A bait boat's battery lies across the hull and is lifted out from above. One of these holds each end of it, and both ends must use the same part.

From the battery's centre, along its length, heights from the shelf:
- Battery: 113 x 57 mm, 72 high, upright edges rounded by 9 mm; 0.9 kg.
- Strap: 20 mm wide, 1.5 thick, in two halves, each anchored to one of these parts beforehand and closed over the battery.
- Shelf: flat ABS. Tabs 10 x 3 mm stand 2 mm out of it, 43 mm from the centre at one end and 67 mm at the other. Below the battery the shelf is open, from 17 mm off the centre on the side of the 43 mm tab to 41 mm off it on the side of the 67 mm tab.
- A shaft coupling, 16 mm across, passes through that opening 12 mm off the centre, toward the 67 mm tab, and reaches up to 2 mm above the shelf; keep 30 mm either side of the battery's centre free.
- Load: 44 N upward on each strap half if the boat is knocked upside down.
- Warm, damp; 300 a year.

Each tray is a cup round one end of the battery, from 31 to 65 mm off its centre, so the middle stays free; the nearer tray clears the coupling by 11 mm. That tray's inner 10 mm overhang the shelf's opening, and its other 24 mm are glued down. It is printed in ASA on its flat floor; ASA stands the warmth and glues to the ABS shelf.

The cup has 0.5 mm of room all round, 3 mm side walls and a sloped top edge that guides the battery in. It is 20 mm high, enough to stop the battery sliding while the strap holds it down.

In the end wall stands a bar, 4 mm thick and 11 high over a 22 mm gap. The strap goes down a 4.5 mm slot inside it and out underneath. At 44 N the bar sees about 1 MPa. Its lower edges are chamfered to spare the strap.

The underside has both a pocket at 43 mm and a notch at 67 mm, each 2.4 mm deep, so one print fits either end.

The model, in CadQuery:

```python
"""Battery tray."""

import cadquery as cq

SHELF_T = 3
FRAME_FOOT, FRAME_TAB, TAB_PLAY = [(50, 80.55), (68, 84.2), (86, 86.9)], (10, 5), 0.15
PACK_SIZE = (113, 57, 72)
STRAP_W = 20
PACK_X = -12  # to port, against the weight of the hopper drive, so that the boat floats level
TRAY_X, TRAY_FLOOR, TRAY_H, TRAY_WALL = (31, 65), 4, 20, 3
STRAP_SLOT = 4.5
STRAP_BAR = 9
BOTTOM = (True, True, False)
TAB_X = FRAME_FOOT[0][0] + FRAME_TAB[0] / 2

(inner, outer), (length, width, _) = TRAY_X, PACK_SIZE
pack = cq.Sketch().rect(length + 1, width + 1).vertices().fillet(3)

tray = (
    cq.Workplane("XY", origin=((inner + outer) / 2, 0, 0))
    .box(outer - inner, width + 1 + 2 * TRAY_WALL, TRAY_H, centered=BOTTOM)
    .edges("|Z")
    .fillet(1)
)
tray = tray.cut(cq.Workplane("XY", origin=(0, 0, TRAY_FLOOR)).placeSketch(pack).extrude(TRAY_H))
# leads the pack in
tray = tray.cut(cq.Workplane("XY", origin=(0, 0, TRAY_H - 1)).placeSketch(pack).extrude(1, taper=-35))

# the strap goes down inside the bar and out under it, on the bench
strap = cq.Workplane("XY", origin=(0, 0, TRAY_FLOOR))
tray = tray.cut(strap.box(length + 2 * STRAP_SLOT, STRAP_W + 2, TRAY_H, centered=BOTTOM))
tray = tray.cut(strap.box(2 * outer, STRAP_W + 2, STRAP_BAR - TRAY_FLOOR, centered=BOTTOM))
tray = (
    tray.edges("|Y")
    .filter(lambda e: abs(e.Center().z - STRAP_BAR) < 0.01 and abs(e.Center().y) < 1)
    .chamfer(0.8)
)

# a pocket for the shelf's tab at 43 mm, and a notch for the one at 67 mm
tabs = (
    cq.Workplane("XY")
    .pushPoints([(TAB_X + PACK_X, 0), (TAB_X - PACK_X, 0)])
    .rect(FRAME_TAB[0] + 2 * TAB_PLAY, SHELF_T + 2 * TAB_PLAY)
    .extrude(FRAME_TAB[1] - SHELF_T + 0.4)
)
result = tray.cut(tabs)
```
